The hose of a pool cleaner must turn freely on the cleaner's neck, or it coils up. This piece joins the two. Datum: the neck's end face, heights toward the hose.

- Neck: bore 45.8 mm.
- Washer on the neck: 45.8 mm inside, 51 mm outside, 2 mm thick.
- Retaining collar, put on over this piece: opening 45 mm, from 5.45 to 9 mm high. Lugs inside it leave 51.8 mm clear.
- Hose cuff: bore 38.1 mm, about 31 mm deep, pushed on by hand.
- Suction pulls the piece onto the neck with 49 N; lifting the cleaner pulls the other way with 40 N.
- Objects of 20 mm must pass.
- Runs in gritty pool water without grease, in sun. Yearly need 50,000.

Because suction is the constant load, the thrust face looks toward the neck. A shoulder 51 mm across and 3 mm thick lies on the washer, just small enough to pass the collar's lugs. When the cleaner hangs from the hose, the same shoulder catches under the collar after 0.45 mm.

Below it a pilot reaches 9 mm into the neck and keeps the cone upright, with about 0.4 mm of play round it for grit.

The hose end tapers from 38.8 to 37.8 mm over 31 mm and ends in a 1 mm lead-in. The cuff slides on freely for the first third and then tightens. The bore there is 33 mm, well over the 20 mm asked.

Acetal slides well in water and holds its size; a UV-stabilised grade stands the sun. It is injection moulded and drawn along its axis, so no parting line crosses the thrust face. Three grooves between shoulder and taper, formed by side slides, give the hand a grip.

The part in CadQuery (millimetres):

```python
"""Swivel cone. A pilot in the neck, the thrust shoulder, three grip ribs and the hose taper.
z points toward the hose; the neck's end face, the brief's datum, lies at z = 58 (NECK_TOP)."""

import cadquery as cq

COLLAR = (39, 67)  # lower edge, top
NECK_TOP = 58
JOURNAL_R = 22.2
SHOULDER = (25.5, 3)  # radius, thickness: passes between the collar's lugs
WASHER = (22.9, SHOULDER[0], 2)  # radii, thickness
CONE_RIBS = (3, 7.5, 2)  # count, pitch, depth from JOURNAL_R: 1.8 from the ribs' crests
CUFF_Z = 92
TAPER = (19.4, 18.9, 32)  # radii and length of the taper for a 38 mm (1 1/2 inch) pool hose cuff, which seats with about 70 N
HOSE_BORE_R = 16.5


def outline(points):
    """A closed polygon; a third number rounds that corner."""
    corners = [point[:2] for point in points]
    sketch = cq.Sketch().polygon(corners + corners[:1])
    for x, y, radius in (point for point in points if len(point) == 3):
        sketch = sketch.reset().vertices(cq.selectors.NearestToPointSelector((x, y, 0))).fillet(radius)
    return sketch.reset()


def turned(points):
    """A solid of revolution about z, from (radius, height)."""
    return cq.Workplane("XZ").placeSketch(outline(points)).revolve(360, (0, 0, 0), (0, 1, 0))


WASHER_Z = NECK_TOP + 0.05
CONE_Z = WASHER_Z + WASHER[2] + 0.05
SHOULDER_TOP = CONE_Z + SHOULDER[1]

count, pitch, depth = CONE_RIBS
big, small, length = TAPER
ribs = []
for k in range(count):
    z = CUFF_Z - (count - k) * pitch
    ribs += [(JOURNAL_R - 0.2, z), (JOURNAL_R - depth, z + 0.8, 0.7), (JOURNAL_R - depth, z + 2.8, 0.7), (JOURNAL_R - 0.2, z + 3.6)]
cone = turned([(JOURNAL_R - 2.2, NECK_TOP - 9), (JOURNAL_R - 0.3, NECK_TOP - 9), (JOURNAL_R + 0.2, NECK_TOP - 8), (JOURNAL_R + 0.35, CONE_Z, 0.5), (SHOULDER[0], CONE_Z), (SHOULDER[0], SHOULDER_TOP), (JOURNAL_R, SHOULDER_TOP),
               *ribs, (JOURNAL_R - 0.2, CUFF_Z), (big, CUFF_Z), (small, CUFF_Z + length - 1), (small - 0.7, CUFF_Z + length), (HOSE_BORE_R, CUFF_Z + length), (HOSE_BORE_R + 0.4, CUFF_Z + 1),
               (JOURNAL_R - 4, CUFF_Z - 3), (JOURNAL_R - 3.7, COLLAR[1] + 2), (JOURNAL_R - 2.4, SHOULDER_TOP)])

result = cone
```
